The drive wheel of an indoor mobile robot has a 56 mm recess in its outer face, where seven mounting screws would collect dirt and thread; a cover is needed that comes off with a hand tool whenever the wheel is changed. It sits on the hub's flat face, 130 mm in diameter, which has three M4 threads, 9 mm deep and evenly spaced on a 96 mm circle. It turns with the wheel at up to 150 rpm, carries no load, must offer nothing for passing objects to catch on, and may stand out at most 8 mm from the hub's face; 400 are needed a year.

With no load to carry, this can be a plain ABS disc. It is routed from 4 mm sheet, then drilled and countersunk, so it needs no mould. It must not be laser-cut: ABS melts at the edge and gives off hydrogen cyanide.

The diameter is 130 mm, the same as the hub's face, so the disc covers the recess and all of the metal without reaching over the tyre. Three 4.5 mm holes on the 96 mm circle take M4 countersunk screws. The 9 mm countersinks are 2.25 mm deep and bring the heads flush, so nothing turns proud of the face. They leave 1.75 mm of straight hole below the cone; in 2 mm sheet the cone would break through. At 4 mm the cap uses half of the room beside the wheel.

CAD program (FreeCAD, mm):

```python
"""Hub cap."""

import math

import FreeCAD as App
import Part
from FreeCAD import Vector

CLEAR = {3: 3.4, 4: 4.5, 5: 5.5, 6: 6.6, 8: 9}  # ISO 273 clearance holes
HUB_D = 130
HUB_CAP_T = 4
HUB_CAP_PCD = 96


def circle(d, count, start=0):
    return [(d / 2 * math.cos(a := math.radians(start + 360 * k / count)), d / 2 * math.sin(a)) for k in range(count)]


HUB_CAP_SCREWS = circle(HUB_CAP_PCD, 3, 90)
SINK_D = 9  # ISO 10642 M4

cap = Part.makeCylinder(HUB_D / 2, HUB_CAP_T)
for x, y in HUB_CAP_SCREWS:
    top = Vector(x, y, HUB_CAP_T)
    down = Vector(0, 0, -1)
    cap = cap.cut(Part.makeCylinder(CLEAR[4] / 2, 2 * HUB_CAP_T, top, down))
    # 90 degree countersink: as deep as its radius
    cap = cap.cut(Part.makeCone(SINK_D / 2, 0, SINK_D / 2, top, down))

result = cap
Part.show(result)
```
